This member of a ball slide is screwed to a server chassis and pulls out of the slide with it. Depths are from the chassis wall, lengths from the front of the shut slide.
- M4 screws into the chassis on the centre line, at positions you choose.
- 4.5 mm balls outside it, 12.88 off centre and 3.85 deep. Their steel cage has its inner faces 11.53 off centre.
- When shut, it pushes on two plastic posts, 6.6 to 9.0 off centre. Their front faces are 1.5 ahead of the slide's front, and they reach up to 3.65 from the chassis.
- When shut, its sides grip a rubber bumper 20.2 across, whose side lobes lie from 587.3 to 595.9, by 0.5 to 1 mm a side.
- A latch lever with a base 18.4 wide and 2 thick, from 360.5 to 398, lies inside, held at 368 by a 3.5 mm rivet that must finish flush at the chassis.
- Bending 17 Nm.
- 40,000 a year, indoors.

It is a shallow channel with its floor on the chassis, in 1.2 mm DC01, formed in a progressive die and zinc plated. The section modulus is about 200 mm³, so 17 Nm gives 85 MPa.

The legs carry raceways of 2.3 mm radius on their outsides. Toward the floor the raceway wraps 30° round the ball, but toward the free edge only 20°. The lip then ends 11.2 mm off centre, 0.3 clear of the cage. At 30° it would reach 11.6 and rub.

The raceways bring the insides of the legs to 18.85 mm apart, which squeezes the bumper by 0.67 a side. They run back to 596, past the whole of its lobes.

A tab folded down at the front is 6.3 deep and overlaps the posts by 2.65. Round holes, lengthwise slots and cross slots let the chassis screws be adjusted both ways. The round hole at 380 takes no screw, as the lever's base covers it. The rivet hole is countersunk to 5.3 mm on the chassis side.

The part in CadQuery (millimetres):

```python
"""Inner member."""

from math import copysign, cos, radians, sin
import cadquery as cq

HEIGHT = 42.5
T, R = 1.2, 0.6  # strip and its tightest inside radius
BALL, RACE, LIP = 4.5, 2.3, 1.3  # ball, radius of a raceway, flat beyond it
FLANK = 30
TIP_FLANK = 20  # the inner member's lips wrap less, to clear the cage
flank = radians(FLANK)
TIGHT = R + T / 2
ROUND = RACE + T / 2
ROOT_Y = (TIGHT + ROUND) * cos(flank)
SEAT = RACE - BALL / 2  # the balls touch the bare raceways, and the zinc preloads them; they are graded to suit each lot
OUTER_ROW_Y = HEIGHT / 2 - T - RACE + SEAT
INNER_ROW_Y = OUTER_ROW_Y + 2 * SEAT - 2 * ROUND * cos(flank)
INNER_WEB = INNER_ROW_Y + SEAT - ROOT_Y
CORNER_RUN = [(90, R), (FLANK, R)]
INNER_RUN = [INNER_WEB, *CORNER_RUN, (-FLANK - TIP_FLANK, RACE), LIP]
HOLE = 4.5
SLOT = 9.5
GUIDE_NOSE = 1.5
INNER_FRONT, INNER_REAR, INNER_TAB_H = -GUIDE_NOSE - T, 596, 6.3
FORK_L, FORK_W = 7.5, 15
INNER_HOLES = [21, 88, 152, 217, 380, 551, 572]
INNER_CROSS_SLOTS, INNER_SLOTS = [31, 162, 560, 581], [47.5, 178]
RIVET_X = 368
RIVET_HOLE = 3.6
RIVET_FLARE = 5.3
CORNER = 2


def across(way):
    """The unit vector to the left of a heading."""
    return cq.Vector(-sin(way), cos(way))


def half_section(run, t=T):
    """Half of a symmetric strip of thickness t, with the underside of its middle on the sketch's x axis."""
    strip = cq.Sketch().segment(cq.Vector(0, 0), cq.Vector(0, t))
    at, way = cq.Vector(0, t / 2), 0.0
    for step in run:
        if isinstance(step, tuple):
            turn = radians(step[0])
            r = copysign(step[1] + t / 2, turn)
            centre = at + across(way) * r
            for side in (-t / 2, t / 2):
                strip.arc(*[centre + across(way + turn * f) * (side - r) for f in (0, 0.5, 1)])
            way += turn
            at = centre - across(way) * r
        else:
            end = at + cq.Vector(cos(way), sin(way)) * step
            for side in (-t / 2, t / 2):
                strip.segment(at + across(way) * side, end + across(way) * side)
            at = end
    strip.segment(at - across(way) * (t / 2), at + across(way) * (t / 2))
    return strip.assemble()


def angle(long, high, t=T, r=R):
    """A strip that comes along the sketch's x axis and turns up, with its outside corner at the origin."""
    return (
        cq.Workplane("XZ")
        .moveTo(long, 0)
        .lineTo(t + r, 0)
        .tangentArcPoint((0, t + r), relative=False)
        .lineTo(0, high)
        .lineTo(t, high)
        .lineTo(t, t + r)
        .tangentArcPoint((t + r, t), relative=False)
        .lineTo(long, t)
        .close()
    )


def on_axis(places):
    return [(x, 0) for x in places]


inner = (
    cq.Workplane("YZ", origin=(INNER_FRONT + T + R, 0, 0))
    .placeSketch(half_section(INNER_RUN))
    .extrude(INNER_REAR - INNER_FRONT - T - R)
    .mirror("XZ", union=True)
)
tab = angle(R + 2 * T, INNER_TAB_H).extrude(INNER_WEB, both=True).translate((INNER_FRONT, 0, 0))
holes = (
    cq.Workplane("XY")
    .pushPoints(on_axis(INNER_HOLES))
    .circle(HOLE / 2)
    .pushPoints(on_axis(INNER_SLOTS))
    .slot2D(SLOT, HOLE)
    .pushPoints(on_axis(INNER_CROSS_SLOTS))
    .slot2D(SLOT, HOLE, 90)
    .extrude(T)
)
fork = (
    cq.Workplane("XY")
    .box(2 * FORK_L, FORK_W, T, centered=(True, True, False))
    .edges("|Z")
    .fillet(CORNER)
    .translate((INNER_REAR, 0, 0))
)
inner = inner.union(tab).cut(holes).cut(fork)

result = (
    inner.copyWorkplane(cq.Workplane("YX", origin=(RIVET_X, 0, 0)))
    .pushPoints([(0, 0)])
    .cskHole(RIVET_HOLE, RIVET_FLARE, 90)
)
```
